In a 25 mm hard-anodised bore, this piston carries air pressure of up to 0.9 MPa from either side into a steel rod, at up to 800 mm/s; at the rear stop the rod pushes into it with about 1.3 kN. Counting from its front face, the 9.97 mm rod enters 8 mm deep; its end is stepped to 8.5 mm for 1.4 mm, and an 8.5 × 1 O-ring on the step seals the joint. An M6 screw from behind clamps the two with 3.3 kN, on a rod face 8 mm across. The piston also carries a double-acting rubber seal of 4.0 × 2.6 mm section and a nylon guide ring, 1.4 mm thick and 2.9 mm wide. Metal must never touch the bore. Production is 40,000 a year.

Grooves and rod socket must be concentric, so I turn the outside, both grooves and the socket in one holding, from 6061-T6 bar, then face the rear.

At 24.5 mm the piston clears the bore by 0.25 mm. The guide ring's groove has a 22 mm root, 0.1 mm deeper than the ring needs, so the metal still clears by 0.15 mm when the piston lies to one side. The seal's groove has an 18 mm root: 3.5 mm of room for a 4.0 mm section, a squeeze of 12.5%. Both grooves are 3.15 mm wide.

The 10 mm socket leaves 0.75 mm for the rod O-ring, a 25% squeeze. Its 20 degree lead-in opens to 10.7 mm and has a rounded inner edge, so the ring isn't cut. With a 6.4 mm screw hole, the rod bears on 18 mm², which is 185 MPa from the screw, below the alloy's 240 MPa yield. The rear stop adds about 70 MPa, so this seat may yield: to be tested.

CAD program (FreeCAD, mm):

```python
"""Piston, built about Z from its rear face; the front face, where the rod enters, is at Z = 16."""

import math
import FreeCAD as App
import Part
from FreeCAD import Vector

EDGE = 0.3  # broken edges and small lead-ins
CHAMFER = 0.5
LEAD_IN = 1  # length of the shallow cone that guides the rod O-ring into the socket
RING_LEAD_ANGLE, RING_LEAD_R = 20, 0.5  # lead-ins for the rod O-ring, on rod and piston, rounded where it slides off them, ISO 3601-2
CAP_D = 32
PISTON_D, PISTON_L = 24.5, 16
SOCKET_D, SOCKET_L = 10, 8  # pilot for the rod
WEAR_GROOVE_D, WEAR_GROOVE_Z, WEAR_GROOVE_L = 22, 2.5, 3.15
PISTON_GROOVE_D, PISTON_GROOVE_Z, PISTON_GROOVE_L = 18, 10, 3.15
SCREW_HOLE_D = 6.4


def tan(degrees):
    return math.tan(math.radians(degrees))


def ring_lead(length):
    """How much a diameter changes over an O-ring's lead-in of that length."""
    return 2 * length * tan(RING_LEAD_ANGLE)


def boss(d, z0, z1):
    return Part.makeCylinder(d / 2, z1 - z0, Vector(0, 0, z0))


def bore(part, d, z0, z1):
    return part.cut(boss(d, z0, z1))


def countersink(part, d0, z0, d1, z1):
    return part.cut(Part.makeCone(d0 / 2, d1 / 2, z1 - z0, Vector(0, 0, z0)))


def groove(part, root_d, z0, z1):
    return part.cut(boss(CAP_D, z0, z1).cut(boss(root_d, z0, z1)))


def rims(part, *circles):
    """The circular edges at each (diameter, height)."""
    return [edge for d, z in circles for edge in part.Edges
            if isinstance(edge.Curve, Part.Circle)
            and abs(edge.Curve.Radius - d / 2) < 1e-4
            and (edge.Curve.Center - Vector(0, 0, z)).Length < 1e-4]


piston = boss(PISTON_D, 0, PISTON_L)
piston = groove(piston, WEAR_GROOVE_D, WEAR_GROOVE_Z, WEAR_GROOVE_Z + WEAR_GROOVE_L)
piston = groove(piston, PISTON_GROOVE_D, PISTON_GROOVE_Z, PISTON_GROOVE_Z + PISTON_GROOVE_L)
piston = bore(piston, SCREW_HOLE_D, 0, PISTON_L)
piston = bore(piston, SOCKET_D, PISTON_L - SOCKET_L, PISTON_L)
piston = countersink(piston, SOCKET_D, PISTON_L - LEAD_IN, SOCKET_D + ring_lead(LEAD_IN), PISTON_L)
piston = piston.makeFillet(RING_LEAD_R, rims(piston, (SOCKET_D, PISTON_L - LEAD_IN)))
piston = piston.makeChamfer(CHAMFER, rims(piston, (PISTON_D, 0), (PISTON_D, PISTON_L)))
piston = piston.makeChamfer(EDGE, rims(piston, (SCREW_HOLE_D, 0)))

result = piston
Part.show(result)
```
